This bracket holds the nut that lifts a robot's tool shaft. Datum: shaft axis, z 0 on the cast rim below, 0° pointing away from the motor.

- Rim: bore Ø86, 3 deep; M5 threads at radius 48.5, at 0°, ±70° and ±115°.
- Nut bearing, from below: flange Ø64 with its upper face at z 16, body Ø48 for 15 above it, six M4 screws on Ø56 from 30°. The nut, Ø39, spins up to z 52 and must be shut in. The Ø20 shaft passes.
- Belt, 50 across, z −5.5 to 4.5, leaves toward the motor.
- Lift buffer, Ø38 × Ø22 × 7: top face at z 64.
- Cover: wall at radius 56, and at 46 from z 25 up; two bosses, 10 wide, at radius 52.5, ±36°.

Loads: 810 N along the axis, 110 N belt pull, and 8.6 kg landing on the buffer at 1.1 m/s. The nut and its drive, 1.4 × 10⁻⁴ kg m² at the nut, then spin at 346 rad/s and must stop with the shaft. 400 a year.

Nut and rim must share one axis, or the shaft binds. That makes it a turned part in 6061-T6: the Ø86 spigot and the Ø48 nut seat are cut in one chucking.

It is a bell. The foot is Ø108 and 10 thick, 2 mm inside the cover's wall, with two Ø17 reliefs round the cover's bosses. The body is Ø82 with a Ø68 room, so its wall is 7 mm. The nut's flange is screwed up against an 18 mm deck, with M4 threads 10 deep.

Over the nut a Ø54 dome shuts in the spinning end with 1 mm above it. Its 4 mm top, at z 57, carries the buffer and has a Ø22 hole for the shaft. The landing brings ½ × 8.6 × 1.1² = 5.2 J, and the spinning nut and its drive ½ × 1.4 × 10⁻⁴ × 346² = 8.4 J, together 13.6 J. If the buffer gives 3 mm, that is about 9.1 kN, or 18 MPa of shear round the dome's Ø41 bore. Bending is worse: the load's middle lies 5.1 mm inside that bore, so the top, taken as a cantilever, sees 6 × 9100 × 5.1 / (π × 41 × 4²) = 135 MPa. That is half of the 275 MPa or so at which 6061-T6 yields.

A milled window, 54 wide, lets the belt out with 2 mm each side.

The model, in build123d:

```python
"""Screw nut bracket. The shaft axis is at x 0, y 0, and 0° is +x. Heights differ from the brief's: its z 0, the cast rim, is z 287 here."""

import math
from build123d import *

def circle_of(count, diameter, first=0.0, centre=(0, 0)):
    """Points evenly spaced on a bolt circle."""
    return [polar(diameter / 2, first + 360 * k / count, centre) for k in range(count)]


def polar(radius, angle, centre=(0, 0)):
    return centre[0] + radius * math.cos(math.radians(angle)), centre[1] + radius * math.sin(math.radians(angle))


def pairs(xs, y):
    """Points on both sides of a link's middle."""
    return [(x, side * y) for x in xs for side in (-1, 1)]


OUTER = 300
PITCH = {3: 0.5, 4: 0.7, 5: 0.8, 6: 1.0, 8: 1.25}
CLEAR = {3: 3.4, 4: 4.5, 5: 5.5, 6: 6.6, 8: 9}
FIT = 0.03  # taken off every spigot that enters an H7 seat
LEAD = 0.5  # lead-in chamfers
NUT_BODY = 48
NUT_PROUD = 3
NUT_FLANGE_T = 6
NUT_RING_L = 21
SCREW_NUT_L = 45
NUT_HOLES = circle_of(6, 56, 30)
TRAY_RIM = 287
POST_THREAD = 10
SCREW_FACE = 294  # the screw nut's pulley face
BELL_FOOT, BELL_FOOT_T, BELL_D, BELL_ROOM, BELL_DECK_T, BELL_SPIGOT, BELL_SPIGOT_H = 108, 10, 82, 68, 18, (86, 80), 2  # screw nut bracket
BELL_SCREWS = [polar(48.5, a) for a in (-115, -70, 0, 70, 115)]
BELL_WINDOW, BELL_WINDOW_TOP = 54, 298  # the belt's way out
BELL_RELIEF = 17  # round the cover's screw bosses
BELL_DECK_Z = SCREW_FACE + NUT_PROUD + NUT_FLANGE_T
DOME_D, DOME_BORE, DOME_HOLE, DOME_T = 54, 41, 22, 4  # it shuts the spinning nut in, and carries the lift's buffer
BELL_SEAT_Z, DOME_Z = SCREW_FACE + NUT_PROUD + NUT_RING_L + 0.5, SCREW_FACE + SCREW_NUT_L + 1
COVER_R = (68, 59)
RECESS_IN = 6.5
RECESS_X = 121
RECESS_ANGLE = 36
REAR_LUGS = pairs((-56,), 22)


def side_point(radii, length, x, inset=0.0):
    """The point at x on a link's straight flank, or so far inside it, and the flank's outward angle."""
    lean = math.asin((radii[0] - radii[1]) / length)
    return (x, (radii[0] - inset - x * math.sin(lean)) / math.cos(lean)), 90 - math.degrees(lean)


def shifted(points, dx, dy=0.0):
    return [(x + dx, y + dy) for x, y in points]


FLANK, FLANK_ANGLE = side_point(COVER_R, OUTER, RECESS_X, RECESS_IN)
RECESSES = [((x, side * y), side * a) for (x, y), a in ((FLANK, FLANK_ANGLE), (polar(COVER_R[1] - RECESS_IN, RECESS_ANGLE, (OUTER, 0)), RECESS_ANGLE)) for side in (-1, 1)]
COVER_SCREWS = [p for p, _ in RECESSES] + REAR_LUGS


def disc(d, z0, z1, at=((0, 0),), plane=Plane.XY, mode=Mode.ADD):
    """Cylinders between two heights over a plane."""
    with Locations(*[plane.location * Location((x, y, (z0 + z1) / 2)) for x, y in at]):
        Cylinder(d / 2, abs(z1 - z0), mode=mode)


def holes(d, z0, z1, at=((0, 0),), plane=Plane.XY):
    disc(d, z0, z1, at, plane, Mode.SUBTRACT)


def drilled_depth(m, thread):
    return thread + 3 * PITCH[m]


def tapped(m, z, thread, at, plane=Plane.XY):
    """Blind tapped holes from the face at z; thread is their depth, negative downward."""
    holes(m, z, z + thread, at, plane)
    holes(m - PITCH[m], z, z + math.copysign(drilled_depth(m, abs(thread)), thread), at, plane)


def turned(outline, x=0.0, mode=Mode.ADD):
    """An outline of (diameter, z) revolved about an upright axis."""
    with BuildSketch(Plane.XZ) as section:
        with BuildLine():
            Polyline([(x + d / 2, z) for d, z in outline], close=True)
        make_face()
    revolve(section.sketch, Axis((x, 0, 0), (0, 0, 1)), mode=mode)


def seat(d, mouth, floor, x=0.0):
    """A bored seat with its lead-in."""
    way = math.copysign(LEAD, floor - mouth)
    turned([(0, mouth), (d + 2 * LEAD, mouth), (d, mouth + way), (d, floor), (0, floor)], x, Mode.SUBTRACT)


foot, top, spigot = TRAY_RIM + BELL_FOOT_T, BELL_DECK_Z + BELL_DECK_T, BELL_SPIGOT[0] - FIT
low = TRAY_RIM - BELL_SPIGOT_H
with BuildPart() as bell:
    turned([(BELL_SPIGOT[1], low), (spigot - 2 * LEAD, low), (spigot, low + LEAD), (spigot, TRAY_RIM), (BELL_FOOT, TRAY_RIM), (BELL_FOOT, foot), (BELL_D, foot),
            (BELL_D, top - 1), (BELL_D - 2, top), (DOME_D, top), (DOME_D, DOME_Z + DOME_T - 1), (DOME_D - 2, DOME_Z + DOME_T), (DOME_HOLE, DOME_Z + DOME_T), (DOME_HOLE, DOME_Z),
            (DOME_BORE, DOME_Z), (DOME_BORE, BELL_DECK_Z), (BELL_ROOM, BELL_DECK_Z), (BELL_ROOM, TRAY_RIM), (BELL_SPIGOT[1], TRAY_RIM)])
    seat(NUT_BODY, BELL_DECK_Z, BELL_SEAT_Z)
    with Locations((0, 0, low)):
        Box(BELL_FOOT, BELL_WINDOW, BELL_WINDOW_TOP - low, align=(Align.MAX, Align.CENTER, Align.MIN), mode=Mode.SUBTRACT)
    holes(CLEAR[5], TRAY_RIM, foot, BELL_SCREWS)
    holes(BELL_RELIEF, TRAY_RIM, foot, shifted(COVER_SCREWS[2:4], -OUTER))
    tapped(4, BELL_DECK_Z, POST_THREAD, NUT_HOLES)

result = bell.part
```
